A robot's forearm has a small seat on its tail where a fitter lays a spirit level. Between checks the seat needs a cover against knocks and paint.

- The seat's top is 61 mm along the arm and 44 mm across it. It is left as cast, and falls 2° to each side from a ridge along its middle.
- Two M5 threads, 12 mm deep, lie 25 mm from its rear end, 13 mm either side of the ridge.
- M5 × 12 button-head screws hold the cover; their heads are 9.5 mm across.
- It carries no load, but is taken off and put back by hand in a dusty hall.
- Quantity: 800 a year.

A flat plate is all this needs. I cut it by laser from 3 mm DC01 sheet: thick enough to stay flat under two lightly tightened screws and to take a knock, and it leaves 9 mm of each screw in its thread.

The outline is 48 × 42 mm, which keeps it inside the seat's top on every side, so no edge overhangs to catch a sleeve. The ridge leaves its two long edges about 0.7 mm off the seat; that still stops a knock, but not all dust. The plate bears on the ridge alone, so the screws are tightened to only 0.7 N m, with thread lock to keep them in: about 700 N each, 13 mm from the ridge, stresses the sheet to 126 MPa. The usual 5 N m for an M5 would bend it for good. Across the arm, 8 mm remain from each screw's centre to the edge, and the 4.75 mm radius of the head fits within that.

The two holes are 5.5 mm, which gives the M5 screws some play. The corners are rounded to 4 mm because hands meet them. Tumbling takes off the laser's burr, and blackening is enough against rust indoors without building up on the face that lies on the seat.

The model, in CadQuery:

```python
"""Gauge cover. The origin lies midway between the screws, over the ridge and 25 mm from the rear end of the seat's top.

x runs forward along the arm, y across it, and z up from the face that lies on the seat.
"""

import cadquery as cq

CLEAR = {3: 3.4, 4: 4.5, 5: 5.5, 6: 6.6, 8: 9, 10: 11, 12: 13.5, 16: 17.5, 20: 22, 24: 30}
GAUGE_SCREWS = [(0, -13), (0, 13)]

result = (
    cq.Workplane("XY")
    .box(48, 42, 3, centered=(True, True, False))
    .edges("|Z")
    .fillet(4)
    .faces(">Z")
    .workplane(origin=(0, 0, 0))
    .pushPoints(GAUGE_SCREWS)
    .hole(CLEAR[5])
)
```
